- Holds 10 litres of pesticide or fertiliser under a spraying drone and carries 0.8 kg of pump and plumbing.
- Datum: centre of the hanging plane; y to the rear, depth downward.
- Hangs by M5 screws at x = ±78, y = ±108, depth 0.
- Pump spacers with M4 screws end at x = ±37: y = −93, depth 191; and y = −14, depth 206.
- All eight screws run in self-tapping steel inserts, 8 mm across and 10 mm long, whose faces lie at the depths given.
- Filler neck: 49.8 mm spigot at x = −30, y = 242, depth 12.
- Outlet: 20.8 mm spigot, facing down at x = −20, y = 60, depth 214, the lowest point.
- Must drain with the nose 10 degrees down.
- Leg sockets, 24 mm across, start at x = ±95, y = ±175 and lean outward.
- Landing: 3 g, full.
- Sun, heat; no leaks at fastenings.
- 200 a year.

A closed vessel of this size, 200 times a year, suits rotation moulding: one light mould and no core. HDPE resists the chemicals and can be welded to the neck and outlet. The powder is a UV-stabilised grade, since plain HDPE turns brittle in the sun. The wall is 3 mm, and the main edges have 16 mm radii so that powder coats them evenly.

The body is 202 mm wide and 214 mm high. It comes to a point at each end, which adds volume between the legs. Its floor drops 30 mm in 155 mm toward the sump, or 11 degrees, so it still drains nose down, with 1 degree to spare for warp. The sump itself is flat, so a pool up to 1.5 mm deep, about 7 ml, then stays in front of the outlet. A spout runs out at the rear to bring the filler clear of the body.

Pins in the mould form eight blind bosses with 7 mm bores for threaded inserts, so no screw pierces the wall. The pump's four inserts stand 2.5 to 3 mm out of the sloping floor, so its spacers bear on steel and not on the tank. At 3 g each hanger carries about 12 × 29 / 4 = 87 N. There are no baffles, so slosh in a half-full tank must be flown and judged.

The model, in CadQuery:

```python
"""Tank, in UV-stabilised HDPE. z runs up from the ground; the hanging plane, the brief's depth 0, is at z = TANK_TOP = 373.8."""

import math
import cadquery as cq

CLEAR = {3: 3.4, 4: 4.5, 5: 5.5}
FLOOR_Z = 380
DECK_T = 1.2
DECK_UNDER = FLOOR_Z - DECK_T
FOOT_T = 5
TANK_R, TANK_T = 16, 3
TANK_TOP = DECK_UNDER - FOOT_T
TANK_X, TANK_Y, TANK_HIGH, TANK_CHINE = 85, 113, TANK_TOP - TANK_R, 206
TANK_POINT_Z, TANK_POINTS = 271, (-159, 145)
SUMP, SUMP_Y, SUMP_Z = (76, 36), 60, 176
TANK_BOTTOM = SUMP_Z - TANK_R
FILLER_AT, SPOUT_R, SPOUT_TOP, SPOUT_LOW, SPOUT_SLOPE, SPOUT_EDGE, SPOUT_BLEND = (-30, 242), 40, 362, 312, 22, 12, 5
FILLER_HOLE = 50
HANGERS = [(x, y) for x in (-78, 78) for y in (-108, 108)]
POCKET_D = 7
POCKET_L = 12
OUTLET_AT = (-20, SUMP_Y)
OUTLET_HOLE = 21
PLATE_Z = 156
PLATE_T = 2
PUMP_POSTS = [(x, y) for y in (-93, -14) for x in (-37, 37)]
PUMP_SPACERS = [(7, CLEAR[4], length) for length in (25, 10)]  # front and rear


def tan(degrees):
    return math.tan(math.radians(degrees))


def tank_body(inset):
    """A box with a funnel floor and a four-facet point at each end; the filler spout runs out under the tail."""
    x, y = FILLER_AT
    width = 2 * (SPOUT_R - inset)
    slope = cq.Plane(origin=(x, y + SPOUT_R, SPOUT_LOW), xDir=(1, 0, 0), normal=(0, -tan(SPOUT_SLOPE), 1))
    above_slope = cq.Workplane(slope).workplane(offset=inset).rect(600, 600).extrude(300)
    spout = (
        cq.Workplane("XY", origin=(x, y - 70, SPOUT_TOP - inset))
        .slot2D(140 + width, width, 90)
        .extrude(-150)
        .intersect(above_slope)
        .edges("not |Z")
        .fillet(SPOUT_EDGE - inset)
    )

    corners = ((1, -1), (1, 1), (-1, 1), (-1, -1))
    top, chine = ([(sx * TANK_X, sy * TANK_Y, z) for sx, sy in corners] for z in (TANK_HIGH, TANK_CHINE))
    sump = [(sx * SUMP[0] / 2, SUMP_Y + sy * SUMP[1] / 2, SUMP_Z) for sx, sy in corners]
    facets = [top, sump[::-1], *[(sump[k - 1], sump[k], chine[k], chine[k - 1]) for k in range(4)], *[(chine[k - 1], chine[k], top[k], top[k - 1]) for k in (1, 3)]]
    for k, point in zip((0, 2), TANK_POINTS):
        base = (chine[k - 1], chine[k], top[k], top[k - 1])
        facets += [(base[n - 1], base[n], (0, point, TANK_POINT_Z)) for n in range(4)]
    faces = [cq.Face.makeFromWires(cq.Wire.makePolygon(facet, close=True)) for facet in facets]
    core = cq.Solid.makeSolid(cq.Shell.makeShell(faces))
    rounded = cq.Solid.makeSolid(core.shell([], TANK_R - inset).outerShell())

    body = cq.Workplane(obj=rounded)
    plain = cq.Compound.makeCompound(body.edges().vals() + spout.edges().vals())
    body = body.union(spout)
    seam = [e for e in body.edges().vals() if plain.distance(cq.Vertex.makeVertex(*e.positionAt(0.5).toTuple())) > 1e-4]
    return body.newObject(seam).fillet(SPOUT_BLEND + inset)


HANGER_SEATS = [cq.Location((x, y, TANK_TOP)) for x, y in HANGERS]
POST_SEATS = [cq.Location((x, y, PLATE_Z + PLATE_T + PUMP_SPACERS[n // 2][2]), (180, 0, 0)) for n, (x, y) in enumerate(PUMP_POSTS)]


def insert_pockets(skin=0):
    """The mould's pins for the inserts, or the bosses that form over them."""
    part = cq.Workplane("XY").circle(POCKET_D / 2 + skin).extrude(-(POCKET_L + skin))
    if skin:
        part = part.faces("<Z").edges().fillet(skin)
    return cq.Compound.makeCompound([part.val().moved(seat) for seat in HANGER_SEATS + POST_SEATS])


liquid = tank_body(TANK_T).cut(insert_pockets(TANK_T))
outlet = cq.Workplane("XY", origin=(*OUTLET_AT, TANK_BOTTOM)).cylinder(4 * TANK_T, OUTLET_HOLE / 2)
filler = cq.Workplane("XY", origin=(*FILLER_AT, SPOUT_TOP)).cylinder(4 * TANK_T, FILLER_HOLE / 2)
tank = tank_body(0).cut(liquid).cut(insert_pockets()).cut(outlet).cut(filler)

result = tank
```
